- A drone's two propeller blades fold side by side for the road. This piece keeps them from swinging and knocking, and is pulled off by hand before flight.
- Datum: centre of the motor's flat top, 143 mm across; z up, folded blades point toward +y.
- Post on the motor: foot 60 mm along x, 30 mm along y, 6 mm high, with screw heads up to z 12.
- Hub: fills z 27 to 53 up to y 26.5; a nut 11.5 mm across its corners at x 0, z 40 reaches y 32, and its screw's end y 36. Under the hub, four screw heads at x ±22.5, y ±19 hang down to z 24.25, and two bolt heads 16 mm across at x ±50, y 0 down to z 20. Until the blades lie in the holder, the hub can tilt by 6° either way about the nut's axis.
- Blade roots: 14 mm thick, from z 33 to 47, centred at x ±50, 40 mm wide, ending at y 44.
- It goes on and comes off along y, while the blades stand out along x. They fold into it afterwards, and must swing out again before it is pulled off.
- Loads: shaking on farm tracks. It must not scratch the blades.
- Sun, rain, pesticide residue. 4,000 a year.

The holder must grip without a catch and be soft on the blades, so the material does both: foam beads pressed in a mould.

Two fingers reach under the hub and hold the ends of the post's foot. The space between them is 57 mm for a 60 mm foot, so each side is squeezed by 1.5 mm. Bead foam can leave the mould about 1 mm off on such a length: a space of 59.2 mm would squeeze each side by only 0.4 mm, and some holders would sit loose. Past the foot the space opens to 61 mm at the fingers' tips, so that they slide on easily. It clears the post's screw heads, which end at x ±27. The fingers are 21 mm high, 6 mm below the level hub, and so is the foam that joins them behind the foot. At 24 mm, the hub's lower screw heads would clear this foam by only 0.25 mm, and go about 2 mm into it when the hub is fully tilted. At 21 mm they clear it by 3.25 mm, and by about 0.8 mm when fully tilted. The base lies flat on the motor and stops the block from tipping.

Behind the hub it rises to 58 mm, with a slot on each side for a blade. The slots are 12 mm high for roots of 14 mm, which gives the grip. Their mouths flare by 3 mm above and below, so a blade finds its way in as it swings. A web 36 mm wide stays between them, with a 16 mm hole round the nut. All shapes are thick and simple, as foam tears at thin edges.

The blades swing out before the holder comes off, so the motor can start with it still on. At 2100 rpm some 10 g of foam, with its middle 35 mm off the axis, pulls outward with about 17 N; the fingers don't hold that, and the holder flies off into the blades' path. Plain dark foam would give no warning of it, so the beads are bright orange. They lack the soot that shields black foam from the sun, and must be of a UV-stabilised grade. A red streamer 300 mm long is tied through a 6 mm hole across the base at y 50, z 14, and hangs down beside the motor. Both only warn: a motor that is started in spite of them still throws the holder.

The part in build123d (millimetres):

```python
"""Blade holder. Bright orange foam. Two fingers grip the post's foot, and each folded blade is squeezed in a slot; z from the bell's top."""

import math
from build123d import *

TEETER_Z = 92
BELL_TOP = 52
POST_W = 30
POST_FOOT = 60
HOLDER_W, HOLDER_BACK, HOLDER_REACH, HOLDER_TOP, HOLDER_WEB, HOLDER_FINGER = 92, (27, 39), 64, 58, 36, (39, 21)  # the fingers stay under the tilted hub's screw heads
HOLDER_SLOT, HOLDER_FLARE = (34, 46), 3  # 2 narrower than a blade's shank
HOLDER_SQUEEZE, HOLDER_PLAY = 1.5, 0.5  # on each side of the post's foot: the fingers' grip, and the room at their tips
STREAMER_AT, STREAMER_D = (50, 14), 6  # y and z of the hole for the red streamer


def sin(degrees):
    return math.sin(math.radians(degrees))


def tan(degrees):
    return math.tan(math.radians(degrees))


def outline(corners, plane=Plane.XY):
    """A face through corners (u, v) or (u, v, radius)."""
    edges, ends = [], []
    for k, corner in enumerate(corners):
        before, here, after = (Vector(c[0], c[1]) for c in (corners[k - 1], corner, corners[(k + 1) % len(corners)]))
        if len(corner) < 3 or not corner[2]:
            ends.append((here, here))
            continue
        a, b = (before - here).normalized(), (after - here).normalized()
        half = a.get_angle(b) / 2
        ends.append((here + a * (corner[2] / tan(half)), here + b * (corner[2] / tan(half))))
        edges.append(Edge.make_three_point_arc(ends[-1][0], here + (a + b).normalized() * (corner[2] / sin(half) - corner[2]), ends[-1][1]))
    edges += [Edge.make_line(p[1], q[0]) for p, q in zip(ends, ends[1:] + ends[:1]) if (p[1] - q[0]).length > 1e-6]
    face = Face(Wire.combine(edges)[0])
    return (face if face.normal_at().Z > 0 else -face).moved(plane.location)


def oblong(u0, u1, v0, v1, r=0, plane=Plane.XY):
    return outline([(u0, v0, r), (u1, v0, r), (u1, v1, r), (u0, v1, r)], plane)


def level(z):
    return Plane.XY.offset(z)


def across(x):
    """The plane of y and z at that x; it looks toward +x."""
    return Plane.YZ.offset(x)


def beside(y):
    """The plane of x and z at that y; it looks toward -y."""
    return Plane.XZ.offset(-y)


def block(x0, x1, y0, y1, z0, z1, r=0, mode=Mode.ADD):
    return extrude(oblong(x0, x1, y0, y1, r, level(z0)), z1 - z0, mode=mode)


def bosses(plane, spots, d, height, taper=0, mode=Mode.ADD):
    """Round bosses or flat-bottomed holes from a plane; they narrow by taper as they leave it."""
    way = plane.z_dir * math.copysign(1, height)
    seats = [Plane(plane.from_local_coords(spot), z_dir=way) for spot in spots]
    add([Solid.make_cone(d / 2, d / 2 - abs(height) * tan(taper), abs(height), seat) if taper else Solid.make_cylinder(d / 2, abs(height), seat) for seat in seats], mode=mode)


def holes(plane, spots, d, depth):
    bosses(plane, spots, d, depth, mode=Mode.SUBTRACT)


(back, web), (floor, roof), (finger, rise), half = HOLDER_BACK, HOLDER_SLOT, HOLDER_FINGER, HOLDER_W / 2
with BuildPart() as holder:
    side = [(-34, 0), (HOLDER_REACH, 0), (HOLDER_REACH - 2, floor - 7), (web + 8, floor), (web + 8, roof), (HOLDER_REACH - 4, roof + 6), (HOLDER_REACH - 6, HOLDER_TOP), (back, HOLDER_TOP),
            (back, rise), (-14, rise), (-34, 6)]
    extrude(outline(side, across(-half)), HOLDER_W)
    right = [(finger - 2, -40), (finger, back - 12), (half, back), (half, HOLDER_REACH - 14), (half - 12, HOLDER_REACH)]
    extrude(outline(right + [(-x, y) for x, y in reversed(right)]), 70, mode=Mode.INTERSECT)
    grip, tip = POST_FOOT / 2 - HOLDER_SQUEEZE, POST_FOOT / 2 + HOLDER_PLAY
    block(-grip, grip, -40, POST_W / 2 + 1, 0, rise + 3, mode=Mode.SUBTRACT)
    mouth = [(grip, -POST_W / 2), (tip, -34), (tip, -40)]
    extrude(outline(mouth + [(-x, y) for x, y in reversed(mouth)]), rise + 3, mode=Mode.SUBTRACT)
    slot = [(HOLDER_WEB / 2, floor), (half - 6, floor), (half, floor - HOLDER_FLARE), (half, roof + HOLDER_FLARE), (half - 6, roof), (HOLDER_WEB / 2, roof)]
    for s in (1, -1):
        extrude(outline([(s * x, z) for x, z in slot], beside(70)), 50, mode=Mode.SUBTRACT)
    holes(beside(60), [(0, TEETER_Z - BELL_TOP)], 16, 40)
    holes(across(-half - 1), [STREAMER_AT], STREAMER_D, HOLDER_W + 2)

result = holder.part
```
